- A recess under the top deck of a service robot, where the sockets for an add-on tower sit. Drinks get spilled on the deck, and electronics lie below.
- Datum: the middle of the deck opening, at the deck's underside. X forward.
- The opening is 166 mm along X and 97 mm across. The deck is 3 mm thick.
- Four posts end 1 mm below the deck at X = 51 and -49, Y = ±60. M4 screws pass through the deck into them.
- Three panel sockets for 16 mm holes stand in a row at Y = 0: X = -19, 16 and 51. Their plugs rise 20 mm and must stay below the deck's top, with room for fingers.
- Room: deck ribs at Y = ±89.5; cables start 45 mm down.
- Loads: plugging by hand only. 1,000 a year.

The 1 mm between posts and deck sets the sheet: a flange of 1 mm steel fills it, and the deck's own screws clamp the well without fasteners of its own.

I laser-cut and fold an open box, 166 x 97 mm inside to match the opening. Flanges turn out on the long sides only, 142 mm across overall, with four 4.5 mm holes over the posts. They stay 18 mm inside the ribs. The end walls stop 0.3 mm short of the deck, so they cannot hold the flanges off it.

The box is 36 mm deep. A 20 mm plug then ends 18 mm below the deck's top, which leaves room for fingers. The sockets go into 16.3 mm holes.

Folded corners are open seams, so they and the rim get a bead of silicone at assembly. Powder coat protects the steel from what is spilled in it.

CAD program (CadQuery, mm):

```python
"""Cable well, built from the middle of its floor's underside, 36 mm below the datum at the deck's underside.

The constants place it in the robot: X from the robot's centre, 26 mm ahead of the opening's middle, and Z from the ground.
"""

import cadquery as cq

SIDES = (1, -1)  # left, right
CLEAR = {3: 3.4, 4: 4.5, 5: 5.5, 6: 6.6}  # ISO 273 medium
HEIGHT = 311
SOCKET_D = 16
DECK_T = 3
DECK_Z = HEIGHT - DECK_T
WELL_X, WELL_L, WELL_W, WELL_Z, WELL_T = -26, 166, 97, 272, 1
SOCKET_XS = (-45, -10, 25)  # data, power, stop loop
POSTS = [(x, s * 60) for x in (25, -75) for s in SIDES]


def pins(d, points):
    """Cutters for holes right through the piece."""
    return cq.Workplane("XY").pushPoints(points).circle(d / 2).extrude(HEIGHT, both=True)


def open_box(t, length, width, height, end_height, flange_span):
    """A folded box, length x width inside, with a flange turned out on each long side."""
    side, end, toe = width / 2 + t, length / 2 + t, flange_span / 2

    # Floor, long sides and flanges, bent at an inside radius of t
    sides = (
        cq.Workplane("YZ")
        .moveTo(0, 0)
        .hLineTo(side - 2 * t)
        .tangentArcPoint((2 * t, 2 * t))
        .vLineTo(height - 2 * t)
        .tangentArcPoint((t, t))
        .hLineTo(toe)
        .vLineTo(height)
        .hLineTo(side + t)
        .tangentArcPoint((-2 * t, -2 * t))
        .vLineTo(2 * t)
        .tangentArcPoint((-t, -t))
        .hLineTo(0)
        .mirrorY()
        .extrude(length / 2 - 1.5 * t, both=True)
    )

    # Floor and ends
    ends = (
        cq.Workplane("XZ")
        .moveTo(0, 0)
        .hLineTo(end - 2 * t)
        .tangentArcPoint((2 * t, 2 * t))
        .vLineTo(end_height)
        .hLineTo(end - t)
        .vLineTo(2 * t)
        .tangentArcPoint((-t, -t))
        .hLineTo(0)
        .mirrorY()
        .extrude(width / 2 - 1.5 * t, both=True)
    )
    return sides.union(ends)


def make_cable_well():
    depth = DECK_Z - WELL_Z
    return (
        open_box(WELL_T, WELL_L, WELL_W, depth, depth - 0.3, 142)
        .cut(pins(CLEAR[4], [(x - WELL_X, y) for x, y in POSTS]))
        .cut(pins(SOCKET_D + 0.3, [(x - WELL_X, 0) for x in SOCKET_XS]))
    )


result = make_cable_well()
```
